Fixed base of a ceiling-hung welding robot; 300 a year. Datum: centre of the beam face, z up, x forward.

- Beam: four M16 on a 335 mm square; 12 mm dowels at (130, 170) and (−130, −170). Foot at most 420 mm wide.
- Reducer hub: Ø140, top face at z = −205, nine M10 threads on Ø110. It needs a seal.
- Cable sleeve: Ø56 press seat on the axis, Ø70 collar under it.
- Turning below: the reducer's case, Ø182 from z = −213 and Ø222 from z = −228, screw heads included; a Ø326 ring at z = −256 to −272, then a Ø355 flange, with a rear lug of 200 mm radius from z = −297 that passes under the end stop.
- Rear connector plate: 256 × 182, centred at z = −118, x = −342; eight M5. Ten cables run from it to the sleeve.
- Top lid: Ø310, six M4 on Ø296, wholly below z = 0.
- End stop just beyond ±167° for a 24 mm wide lug of 220 mm radius, at z = −273 to −294, with 20 mm buffers.
- Load: 2.0 kN hanging, 2,400 N m tilting, 713 N m about z. Dust and splashes.

The base is a stiff, closed housing with a bearing deck inside and a cable box behind. Ductile iron, sand cast round one core, gives all that in one piece; a weldment would need many seams that must seal.

- The 20 mm foot is relieved by 4 mm between four corner pads, so it bears at the bolts. With the tilt across a diagonal, the worst bolt sees 2,400 / (0.335 × √2) + 2,000 / 4 = 5.6 kN.
- Barrel walls are 8 mm. The mouth is Ø337, which leaves 5 mm round the turning ring, and it ends at z = −270, 2 mm above the flange.
- The deck is 12 mm thick and 23 mm under the hub screws. Hub and sleeve seats are bored from the same side, so they are concentric.
- The box's room stops short of the barrel. That leaves a rib in each corner, through which the foot feeds the deck as the iron freezes.
- A post 22 mm wide under the box takes a buffer on each side.
- The Ø280 opening in the foot gives access to the hub screws and cables.
- Two M12 threads at (−130, 170) and (130, −170) take eye bolts for hoisting. They open on the beam face, where the eyes would hold the foot over 50 mm off the beam, so the arm can't be bolted up while it hangs from them. Set it in a cradle on a lift table, take the eyes out, and raise it to the beam from below.

CAD program (build123d, mm):

```python
"""Base."""

import functools
import math
from collections import namedtuple
from build123d import *

X, Y, Z = Vector(1, 0, 0), Vector(0, 1, 0), Vector(0, 0, 1)
DRAFT, STOCK, BLEND, LEAD_IN = 1.5, 3, 5, 0.5
SEAL_LEAD_ANGLE = 30
GASKET = 0.8
PITCH = {3: 0.5, 4: 0.7, 5: 0.8, 6: 1, 8: 1.25, 10: 1.5, 12: 1.75, 20: 1.5}  # M20 x 1.5 is the thread of cable glands
TAP_DRILL = {3: 2.5, 4: 3.3, 5: 4.2, 6: 5, 8: 6.8, 10: 8.5, 12: 10.2, 20: 18.5}
CLEARANCE = {3: 3.4, 4: 4.5, 5: 5.5, 6: 6.6, 8: 9, 10: 11}


def at(origin, way, across=None):
    """A place whose Z points along way."""
    return Plane(origin, across or (Y if abs(Vector(way).X) > 0.99 else X), way).location


def spaced(count, first=0):
    return [first + 360 * k / count for k in range(count)]


def polar(radius, angle):
    return radius * math.cos(math.radians(angle)), radius * math.sin(math.radians(angle))


def placed(place, points, z=0):
    """Flat points, put at a place."""
    return [(place * Pos(x, y, z)).position for x, y in points]


def circle_of(diameter, angles):
    return [polar(diameter / 2, a) for a in angles]


def ring(centre, way, diameter, angles):
    return placed(at(centre, way), circle_of(diameter, angles))


def corners(width, height, x=0, y=0):
    return [(x + i * width / 2, y + k * height / 2) for i, k in ((-1, -1), (1, -1), (1, 1), (-1, 1))]


def rounded_box(width, height, radius, x=0, y=0):
    """An outline is a list of arcs (x, y, radius), counterclockwise, joined by tangents; a negative radius is hollow."""
    return [(*c, radius) for c in dict.fromkeys(corners(width - 2 * radius, height - 2 * radius, x, y))]


def side(y):
    """The plane parallel to the arm's middle plane at y; its flat points are (x, z)."""
    return at((0, y, 0), -Y)


Cut = namedtuple("Cut", "name kind size depth way points")
ORING_CORD = 3
ORING_GROOVE = 2.4
DECK_O_RING = 88
J1_HUB = 140
J1_HUB_PCD = 110
J1_HUB_SCREWS = spaced(9)
J1_HUB_Z = (-205, -268)


def zero_mark(point, way):
    """One of two sunk dots that line up across a joint at its zero."""
    return Cut("zero mark", "drill", 3, 2, Vector(way), [Vector(point)])


FOOT, FOOT_THICK, FOOT_CORNER, RELIEF, RELIEF_DEEP = 380, 20, 22, 224, 4
ANCHOR_SQUARE = 335
ANCHOR_SEAT = -18
DOWELS = [(130, 170), (-130, -170)]
EYE_BOLTS = [(-x, y) for x, y in DOWELS]  # M12 threads for hoisting; the eye bolts come out before the foot goes up to the beam
BARREL_TOP, BARREL_END, BARREL_DEEP, BASE_WALL = 181, 176.5, 270, 8
BOX_BACK, BOX_WIDE, BOX_DEEP, BOX_END_WALL, BOX_MIDDLE = -342, 274, 215, 12, -118
BOX_WINDOW = (222, 150)
BOX_PASSAGE = 200
FOOT_OPENING = 280
FOOT_LID = 310
FOOT_LID_SEAT = -7
FEED_RIB = -142  # the box's room ends here, and leaves a rib in each corner with the barrel that feeds the deck from the foot
FOOT_LID_SCREWS = circle_of(296, spaced(6))
DECK_TOP, DECK_UNDER, DECK_BOSS, DECK_SCREW_SEAT, DECK_FACE = -184, -196, 152, -182, -209
STOP_POST, STOP_POST_WIDE, STOP_POST_END, J1_BUFFER = (-248, -189), 22, -295, (-206, -281)
J1_SLEEVE = 56
J1_SLEEVE_Z = (-179, J1_HUB_Z[0] + ORING_GROOVE, J1_HUB_Z[0] + 0.1, -329)
J1_VENT = polar(40, 100)  # grease rises through the reducer's hub to this vent, and by a tube to the connector plate
DECK_CLIP = -150
DECK_EARTH = (-85, -70)
PANEL = at((BOX_BACK - GASKET, 0, BOX_MIDDLE), -X, -Y)  # flat points: toward the viewer, up
PANEL_SCREWS = [*corners(240, 166), (0, 83), (0, -83), (120, 0), (-120, 0)]
FOOT_LID_THREADS = Cut("foot lid screws", "tap", 4, 7, Z, placed(Pos(), FOOT_LID_SCREWS, FOOT_LID_SEAT))
HUB_SEATS = Cut("hub screw seats", "spot", 20, 10, Z, ring((0, 0, DECK_SCREW_SEAT), Z, J1_HUB_PCD, J1_HUB_SCREWS))
ANCHOR_SEATS = Cut("anchor seats", "spot", 32, 6, -Z, placed(Pos(0, 0, ANCHOR_SEAT), corners(ANCHOR_SQUARE, ANCHOR_SQUARE)))
BASE_TOP_CUTS = [
    Cut("mounting face", "face", (FOOT + 10, FOOT + 10), 10, Z, [Vector()]),
    Cut("anchor holes", "drill", 18, FOOT_THICK + 1, Z, placed(Pos(), corners(ANCHOR_SQUARE, ANCHOR_SQUARE))),
    Cut("dowel holes", "ream", 12, FOOT_THICK + 1, Z, placed(Pos(), DOWELS)),
    Cut("eye bolt threads", "thread", 12, FOOT_THICK + 1, Z, placed(Pos(), EYE_BOLTS)),
    Cut("foot lid seat", "clear", FOOT_LID + 2, 8, Z, [Z * FOOT_LID_SEAT]),
    HUB_SEATS,
    FOOT_LID_THREADS,
]
BASE_DECK_CUTS = [
    Cut("deck boss", "clear", DECK_BOSS + 10, 8, -Z, [Z * DECK_FACE]),
    Cut("reducer seat", "bore", J1_HUB, J1_HUB_Z[0] - DECK_FACE, -Z, [Z * DECK_FACE]),
    Cut("recess for collar and O-ring", "clear", DECK_O_RING + 2 * ORING_CORD, ORING_GROOVE + 0.5, -Z, [Z * J1_SLEEVE_Z[1]]),
    Cut("sleeve seat", "bore", J1_SLEEVE, 24, -Z, [Z * J1_SLEEVE_Z[1]]),
    Cut("hub screw holes", "drill", CLEARANCE[10], 25, -Z, ring((0, 0, J1_HUB_Z[0]), Z, J1_HUB_PCD, J1_HUB_SCREWS)),
    ANCHOR_SEATS,
]
PANEL_THREADS = Cut("panel screws", "tap", 5, 10, -X, placed(PANEL, PANEL_SCREWS, -GASKET))
PANEL_FACE = Cut("panel face", "face", (BOX_WIDE + 10, BOX_DEEP - FOOT_THICK + 5), 12, -X, [Vector(BOX_BACK, 0, BOX_MIDDLE)])
BASE_TOOLING = Cut("tooling holes", "drill", TAP_DRILL[10], DECK_TOP - DECK_UNDER + 2, -Z, ring(Z * DECK_UNDER, Z, 250, spaced(8, 22.5)))
DECK_PLUGS = BASE_TOOLING._replace(name="deck plugs", kind="thread", size=10)
VENT_THREAD = Cut("vent fitting", "tap", 6, 8, Z, [Vector(*J1_VENT, DECK_SCREW_SEAT + 2)])
BASE_EARTH = Cut("earth screw", "tap", 4, 7, Z, [Vector(*DECK_EARTH, DECK_TOP)])
DECK_CLIP_HOLE = Cut("clip screw hole", "drill", CLEARANCE[5], DECK_TOP - DECK_UNDER + 2, -Z, [Vector(DECK_CLIP, 0, DECK_UNDER)])
BASE_JIG_CUTS = [Cut("buffer thread", "thread", 8, STOP_POST_WIDE + 1, -Y, placed(side(-STOP_POST_WIDE / 2), [J1_BUFFER])), PANEL_THREADS, BASE_EARTH,
    DECK_CLIP_HOLE, DECK_PLUGS, VENT_THREAD._replace(name="vent way", kind="drill", size=TAP_DRILL[6], depth=24), VENT_THREAD,
    zero_mark((0, BARREL_END, 8 - BARREL_DEEP), Y)]


def tangents(arcs, inset=0):
    """For each arc of an outline: its centre, its radius, and the angles of the normals where it begins and ends."""
    arcs = [(Vector(x, y), r - inset) for x, y, r in arcs]
    normals = [math.atan2((b - a).Y, (b - a).X) - math.acos((r - s) / (b - a).length) for (a, r), (b, s) in zip(arcs, arcs[1:] + arcs[:1])]
    return [(centre, r, normals[k - 1], normals[k]) for k, (centre, r) in enumerate(arcs)]


def outline(arcs, inset=0):
    """The face inside an outline."""
    bends = []
    for centre, r, begin, end in tangents(arcs, inset):
        turn = (end - begin) % math.tau if r > 0 else -((begin - end) % math.tau)
        bends.append([centre + Vector(math.cos(begin + turn * t), math.sin(begin + turn * t)) * r for t in (0, 0.5, 1)])
    pairs = zip(bends, bends[1:] + bends[:1])
    return Face(Wire([e for a, b in pairs for e in (Edge.make_three_point_arc(*a), Edge.make_line(a[2], b[0]))]))


def disc(diameter, x=0, y=0):
    return Face(Wire.make_circle(diameter / 2, Plane((x, y, 0))))


def polygon(points):
    return Face(Wire.make_polygon([Vector(*p) for p in points]))


def half_section(points):
    """(diameter, z) points as a face to revolve about Z."""
    return polygon([(d / 2, 0, z) for d, z in points])


def turned(points, place=Location()):
    return place * Solid.revolve(half_section(points), 360, Axis.Z)


def rod(diameter, start, end, place=Location()):
    return place * Solid.make_cylinder(diameter / 2, abs(end - start), Plane((0, 0, min(start, end))))


def prism(face, start, end, place=Location()):
    return place * Solid.extrude(Pos(0, 0, start) * face, Z * (end - start))


def drafted(face, start, end, edge=0, draft=DRAFT):
    """A flat face drawn from z = start to z = end with draft, its far edge rounded."""
    with BuildPart() as part:
        extrude(face if face.normal_at().Z > 0 else -face, abs(end - start), taper=draft)
        if edge:
            fillet(part.edges().group_by(Axis.Z)[-1], edge)
    solid = part.part.solid()
    return Pos(0, 0, start) * (solid if end > start else solid.mirror(Plane.XY))


def cutter(cut):
    d, deep = cut.size, cut.depth
    if cut.kind == "face":
        return prism(polygon(corners(*d)), 0, deep)
    if cut.kind in ("spot", "clear"):
        return prism(outline(d) if isinstance(d, list) else disc(d), 0, deep)
    if cut.kind == "bore":
        return turned([(0, 0.5), (d + 2 * LEAD_IN, 0.5), (d + 2 * LEAD_IN, 0), (d, -LEAD_IN), (d, -deep), (0, -deep)])
    if cut.kind == "mouth":
        return turned([(0, 0.5), (d + 2 * LEAD_IN, 0.5), (d + 2 * LEAD_IN, 0), (d - 2 * LEAD_IN, -2 * LEAD_IN), (0, -2 * LEAD_IN)])
    if cut.kind == "cone":
        long = deep / math.tan(math.radians(SEAL_LEAD_ANGLE))
        return turned([(0, 0.2), (d + 2 * deep, 0.2), (d + 2 * deep, 0), (d - 2 * deep, -2 * long), (0, -2 * long)])
    if cut.kind == "tap":
        floor = -deep - 3 * PITCH[d]
        return turned([(0, 2), (d, 2), (d, -deep), (TAP_DRILL[d], -deep), (TAP_DRILL[d], floor), (0, floor)])
    return rod(d, -deep, 2)


def machine(*cuts):
    """Takes machined features off the part that is being built."""
    for cut in cuts:
        tool = cutter(cut)
        add([at(p, cut.way) * tool for p in cut.points], mode=Mode.SUBTRACT)


def blend(part, radius=BLEND):
    """Rounds the junction of what was added last."""
    fillet(part.edges(Select.NEW), radius)


@functools.cache
def base_body():
    box_back = BOX_BACK - 2 * STOCK
    with BuildPart() as part:
        add(drafted(outline(rounded_box(FOOT, FOOT, FOOT_CORNER)), -FOOT_THICK, STOCK))
        for turn in (0, 90):
            relief = polygon([(-RELIEF / 2, 0, -RELIEF_DEEP), (RELIEF / 2, 0, -RELIEF_DEEP), (RELIEF / 2 + 4, 0, 4), (-RELIEF / 2 - 4, 0, 4)])
            extrude(Rot(0, 0, turn) * relief, FOOT, both=True, mode=Mode.SUBTRACT)
        add(turned([(0, -FOOT_THICK), (2 * BARREL_TOP + 10, -FOOT_THICK), (2 * BARREL_TOP, -FOOT_THICK - 5), (2 * BARREL_END, -BARREL_DEEP),
            (0, -BARREL_DEEP)]))
        add(drafted(outline(rounded_box(250, BOX_WIDE, 10, box_back + 125)), -FOOT_THICK, -BOX_DEEP, 6, 1))
        blend(part)
        # Rib and post of the J1 stop
        post = sum(STOP_POST) / 2
        add(drafted(outline(rounded_box(STOP_POST[1] - STOP_POST[0] + 2, STOP_POST_WIDE + 2.4, 6, post)), 2 - BOX_DEEP, STOP_POST_END, 3, 1))
        blend(part)
        add(drafted(outline(rounded_box(60, STOP_POST_WIDE - 4, 4, STOP_POST[1] + 2)), 2 - BOX_DEEP, 2 - BARREL_DEEP, 0, 1))
        # Well of the reducer, round the deck boss
        mouth = 2 * (BARREL_END - BASE_WALL)
        well = [(0, -BARREL_DEEP - 1), (mouth, -BARREL_DEEP - 1), (mouth - 3, DECK_UNDER - 6), (mouth - 15, DECK_UNDER), (DECK_BOSS + 10, DECK_UNDER),
                (DECK_BOSS + 1, DECK_UNDER - 4), (DECK_BOSS, DECK_FACE - STOCK), (0, DECK_FACE - STOCK)]
        add(turned(well), mode=Mode.SUBTRACT)
    return part.part


@functools.cache
def base_room():
    """Inside of barrel and box, with the openings in foot, deck and back. All."""
    top, end = 2 * (BARREL_TOP - BASE_WALL), 2 * (BARREL_END - BASE_WALL)
    barrel = [(0, 0), (FOOT_OPENING, 0), (FOOT_OPENING, -FOOT_THICK), (top - 24, -FOOT_THICK), (top, -FOOT_THICK - 12), (end + 3, DECK_TOP + 8),
        (end - 13, DECK_TOP), (DECK_BOSS + 6, DECK_TOP),
              (DECK_BOSS - 6, DECK_SCREW_SEAT + 2), (J1_SLEEVE - 6, DECK_SCREW_SEAT + 2), (J1_SLEEVE - 6, DECK_FACE - STOCK - 1), (0, DECK_FACE - STOCK - 1)]
    inner = BOX_BACK + BOX_END_WALL
    with BuildPart() as part:
        add(drafted(outline(rounded_box(FEED_RIB - inner, BOX_WIDE - 2 * BASE_WALL, 6, (FEED_RIB + inner) / 2)), -FOOT_THICK - BASE_WALL,
            BASE_WALL - BOX_DEEP, 4, 1))
        add(turned([(0, 0), (2 * BARREL_TOP, 0), (2 * BARREL_END, -BARREL_DEEP), (0, -BARREL_DEEP)]), mode=Mode.SUBTRACT)
        add(prism(outline(rounded_box(BOX_PASSAGE, 130, 20, 0, -105)), -220, -100, at((0, 0, 0), X)))
        add(prism(outline(rounded_box(*BOX_WINDOW, 12)), -BOX_END_WALL - 4, 8, PANEL))
        add(turned(barrel))
    return part.part


with BuildPart() as part:
    add(base_body())
    add(base_room(), mode=Mode.SUBTRACT)
    machine(BASE_TOOLING, *BASE_TOP_CUTS, *BASE_DECK_CUTS, PANEL_FACE, *BASE_JIG_CUTS)

result = part.part
```
